This part seals a 150 mm vacuum cup against slate, tread plate and sawn timber.

- It sits in a round recess in the cup's underside, 146 mm across and 1.5 mm deep, with a flat floor (the datum).
- Air leaves through openings in that floor, which reach out to 43 mm from the axis and must stay clear.
- The cup carries 29 kg at 60 kPa of vacuum and must hold twice that in a straight lift.
- The work is uneven by up to 3 mm.
- The part may reach 20 mm below the datum.
- Stone dust, sawdust, some damp.
- Users replace it on site by hand.
- 1,500 a year, with no money for moulds.

Twice 29 kg is 569 N. Counting only the area inside the seal, 60 kPa needs a bore of 110 mm. I take 116, which holds 634 N and leaves a band 15 mm wide out to the recess at 146. The bore also clears the air openings by 15 mm.

The material is closed-cell EPDM foam, which follows ridges and doesn't let air through its body. At 18 mm thick it stands 16.5 out of the recess, and a quarter squeeze is 4.5 mm, more than the 3 mm of unevenness. With the payload hanging, the band is still pressed with (634 − 284) / 6,170 mm² = 57 kPa. I expect that to give about a quarter squeeze, which a test must confirm.

The shape is a plain ring with straight walls, so a knife cuts it from self-adhesive sheet without a mould. The user peels off the old ring and presses in the new one.

The model, in CadQuery:

```python
"""Large sponge, drawn upwards from its face on the work at z = 0; its top, at z = 18, sticks to the floor of the recess, the datum."""

import cadquery as cq

LIP = 2
LARGE_DISC_D = 150
LARGE_BORE = 116  # 106 cm2, which holds 634 N
THICKNESS = 18

result = (
    cq.Workplane("XY")
    .circle((LARGE_DISC_D - 2 * LIP) / 2)
    .circle(LARGE_BORE / 2)
    .extrude(THICKNESS)
)
```
